A plastic box with mains-fed electronics is screwed to the side of a vacuum pump's motor, and splashes that run down between the two must not reach the screw holes in its floor, since the box has to meet IP54. The motor offers a flat, upright pad of 76 × 44 mm; from its centre the four screws lie at ±30 mm along and ±14 mm across, each inside a round foot, 9 mm in diameter, that holds the box's floor 1.3 mm off the pad. The seal for this gap has to work in rooms of 5 to 40 °C against a warm motor, and 1,500 are needed a year.

The feet set the gap, so the seal has to be soft enough to let them touch the pad and springy enough to keep pressing afterwards. Closed-cell EPDM foam does both and doesn't soak up water as open cells would. A 2 mm sheet pressed to 1.3 mm is squeezed by 0.7/2 = 35%.

It is one sheet covering the whole 76 × 44 mm pad, with four 9 mm holes that fit round the feet. The feet then hold it in place on the upright face, and there is one piece to handle instead of four rings. Between each hole and the nearest edges stay 38 − 30 − 4.5 = 3.5 mm of foam, the shortest way for water to a screw.

The outline is flat, with 2 mm corner radii, so a steel-rule die cuts outline and holes in one stroke.

The part in OpenSCAD (millimetres):

```openscad
// Timer box gasket.

$fn = 96;

SIDES = [-1, 1];
GASKET_T = 2;
BOX_FOOT_D = 9;
BOX_SCREWS = [for (s = SIDES) for (t = SIDES) [s * 30, t * 14]];
TIMER_PAD = [76, 44];
PAD_R = 2;

// The gasket between a box and its pad on the motor.
module pad_outline(size) {
    difference() {
        offset(r = PAD_R)
            square([size[0] - 2 * PAD_R, size[1] - 2 * PAD_R], center = true);
        for (at = BOX_SCREWS)
            translate(at)
                circle(d = BOX_FOOT_D);
    }
}

module gasket() {
    linear_extrude(height = GASKET_T)
        pad_outline(TIMER_PAD);
}

gasket();
```
